An artificial muscle is a rubber tube inside a braided sleeve. Under 0.5 MPa of air it swells, shortens and pulls 1,770 N. Design the end fitting that lets the air in; we need twelve a year.

Distances run from the anchor pin's axis along the muscle.

- The pin is 12 mm across. Between its neighbours there is room for 12 mm of thickness.
- An air elbow with an M5 stud, 4 mm long, screws in from the side at 19 mm.
- The rubber tube is 16 mm inside and 20 outside. The braid is 1 mm thick and fits over it.
- A soft copper ring with a 1.5 mm wall is squeezed over both. It must seal the rubber and hold the braid, which carries the pull.
- The free muscle begins at 48 mm.

Keep the body within 24 mm across. It swings with the leg, near a person.

Rubber seals and braid pulls, so each gets a seat of its own on one turned body of 6061-T6, 22 mm across.

The braid's seat comes first: a throat 16 mm across, then a bead of 20. The ring is swaged into the throat and clamps the braid there. It can't slip off over the bead, and the pull wedges it tighter against the bead's slope. Within that grip friction still holds the braid, so a swaged sample must bear twice the pull, 3,540 N, before a muscle goes on a leg. Beyond the bead the rubber slides on a 17 mm barb. The ring squeezes its wall to 1.5 mm, and two grooves, 0.8 mm deep, give the rubber something to fill.

The other end is milled flat to 12 mm and bored 12.05 mm for the pin. Beside the hole 106 mm² remain: 1,770 N give 17 MPa.

Air enters through an M5 thread in one flat at 19 mm, between the eye and the ring. A 3.5 mm bore from the barb's end meets it there. The drill stops at that point, so the eye stays solid.

CAD program (CadQuery, mm):

```python
"""Inlet connector."""

import cadquery as cq

PITCH = {3: 0.5, 4: 0.7, 5: 0.8, 6: 1, 8: 1.25, 10: 1.5, 12: 1.75, 16: 2}  # ISO metric coarse
PIN_D = 12
MUSCLE_D = 22
BLADDER_D = 20
BARB_D = 17
BRAID_T = (MUSCLE_D - BLADDER_D) / 2
EYE_T, EYE_END, PORT_Z, FLAT_END, BARB_START, BARB_END = 12, 11, 19, 26, 37, 48
THROAT_D, THROAT_START, THROAT_END, BEAD_START = 16, 28, 33, 35


def hole(mouth, way, d, depth):
    return cq.Workplane(cq.Plane(origin=mouth, normal=way)).circle(d / 2).extrude(depth)


def blind_hole(mouth, way, d, depth):
    """A hole that ends in the drill's point; its way is square to y."""
    return (
        cq.Workplane(cq.Plane(origin=mouth, xDir=way, normal=(0, 1, 0)))
        .polyline([(0, 0), (0, d / 2), (depth, d / 2), (depth + 0.3 * d, 0)])
        .close()
        .revolve(360, (0, 0, 0), (1, 0, 0))
    )


def tapped_hole(mouth, way, d, depth):
    """A blind thread, drilled three pitches deeper."""
    return hole(mouth, way, d, depth).union(blind_hole(mouth, way, d - PITCH[d], depth + 3 * PITCH[d]))


def barb():
    """The outline of a connector from its body on: the ring's land, the throat and bead that hold the braid, and the grooved seat that seals the rubber."""
    r, throat, bead = BARB_D / 2, THROAT_D / 2, BLADDER_D / 2
    land = [(MUSCLE_D / 2, FLAT_END), (throat + BRAID_T, FLAT_END), (throat + BRAID_T, THROAT_START)]
    grooves = [p for z in (BARB_START + 2, BARB_START + 6) for p in ((r, z), (r - 0.8, z), (r - 0.8, z + 2), (r, z + 2))]
    return [*land, (throat, THROAT_START), (throat, THROAT_END), (bead, BEAD_START), (bead, BARB_START), (r, BARB_START), *grooves, (r, BARB_END - 1), (r - 1, BARB_END)]


def connector_blank():
    """A muscle's end: the eye lies at the origin, and the barb points along z."""
    r = MUSCLE_D / 2
    return (
        cq.Workplane("XZ")
        .polyline([(0, -EYE_END), (r - 5, -EYE_END), (r, 5 - EYE_END), *barb(), (0, BARB_END)])
        .close()
        .revolve(360, (0, 0, 0), (0, 1, 0))
    )


def flats(across):
    return (
        cq.Workplane("XY")
        .pushPoints([(s * (across / 2 + 5), 0) for s in (-1, 1)])
        .rect(10, 2 * MUSCLE_D)
        .extrude(FLAT_END, both=True)
    )


def connector():
    return (
        connector_blank()
        .cut(flats(EYE_T))
        .cut(hole((EYE_T / 2, 0, 0), (-1, 0, 0), PIN_D + 0.05, EYE_T))
    )


result = (
    connector()
    .cut(blind_hole((0, 0, BARB_END), (0, 0, -1), 3.5, BARB_END - PORT_Z))
    .cut(tapped_hole((-EYE_T / 2, 0, PORT_Z), (1, 0, 0), 5, 5.5))
)
```
